This lever closes a prosthetic finger but must let a knock fold the finger further without moving the drive. Datum is the axle's centre, X toward the drive pin.

- Axle: 4 mm, turning freely in the lever.
- Cross pin: 2 mm, fixed through the axle along X, reaching from x = -3.1 to 3.7. The lever pushes it one way only, its +X end toward -Z, which closes the finger; the other way it must run free for 90 degrees.
- Drive pin: 2 mm, at x = 5.2, with a 1 mm push link on each side of the lever. All of it works in a slot 8.1 mm wide, with 7.1 mm of radius free.
- Housing: with the finger shut, the edge of a bridge stands at x = 3.87, z = -1.36, and the bridge's top runs on from there to x = 5.23, z = -2.20.

When the drive's overload links yield, 1,490 N act on the drive pin, or 7.7 N m. It is greased, but damp can reach it. We build 1,200 a year.

Two push links and their play leave 5.8 mm of width for the lever. I mill it from 42CrMo4, harden it to 44 HRC, grind the bore and nickel-plate it against damp. Straight after plating it is baked at about 200 °C, because hydrogen from the bath can crack steel this hard.

The one-way push comes from two slots, 2.1 mm wide, milled from opposite ends. Their closed ends press on both ends of the cross pin. In the other direction the slots are open, and the pin swings a quarter turn. At overload each pin end takes 7.7 N m / 5.1 mm = 1,510 N on little more than 2 mm², under 700 MPa. That is why it is hardened.

The slot also runs through the middle of the arm, so the drive pin bears on the two outer parts, 3.7 mm together: 1,490 / (3.7 x 2) = 200 MPa.

The hub has a radius of 3.1 mm and the eye 1.7 mm, so the arm reaches 6.9 mm from the axle's centre. A notch of 1.2 mm radius under the arm clears the housing's bridge when the finger is shut, by 0.09 mm at the notch's outer corner. A radius of 1.1 mm would give only 0.03 mm there, which milling and plating can use up. The notch leaves 0.6 mm of steel beside the drive pin's hole.

CAD program (CadQuery, mm):

```python
"""Crank. Free on the axle. The hardened ends of its two slots push both ends of the axle's solid dog pin toward closing, with 130 MPa in a full grip and 580 when the fuse links yield; a knock folds the finger along the slots."""

import cadquery as cq

AXLE_D = 4
PIN_D = 2
DOG_D = 2
DOG_SLOT = DOG_D + 0.1
PLAY = 0.03
CRANK_R = 5.2
CRANK_HUB_R = 3.1
CRANK_NOTCH, CRANK_NOTCH_R = (3.55, -2.3), 1.2  # it clears the knuckle's bridge when the finger is shut
FUSE_R = 1.7
NUT_HALF = 2.9


def round_y(d, y0, y1, at=(0, 0)):
    return cq.Workplane("XZ", origin=(at[0], y0, at[1])).circle(d / 2).extrude(y0 - y1)


flank = (
    cq.Workplane("XZ")
    .circle(CRANK_HUB_R)
    .extrude(NUT_HALF, both=True)
    .union(
        cq.Workplane("XZ")
        .center(CRANK_R / 2, 0)
        .slot2D(CRANK_R + 2 * FUSE_R, 2 * FUSE_R)
        .extrude(NUT_HALF, both=True)
    )
    .edges("|Y")
    .edges(cq.selectors.BoxSelector((1, -1, -2), (CRANK_HUB_R, 1, 2)))
    .fillet(1.6)
)
crank = (
    flank.cut(round_y(2 * CRANK_NOTCH_R, -4, 4, CRANK_NOTCH))
    .cut(round_y(AXLE_D + PLAY, -4, 4))
    .cut(round_y(PIN_D + PLAY, -4, 4, (CRANK_R, 0)))
)
for s in (-1, 1):
    crank = crank.cut(
        cq.Workplane("YZ", origin=(s * DOG_SLOT / 2, 0, 0))
        .center(0, s * 2.05)
        .slot2D(4 + DOG_SLOT, DOG_SLOT, 90)
        .extrude(-s * 9)
    )

result = crank
```
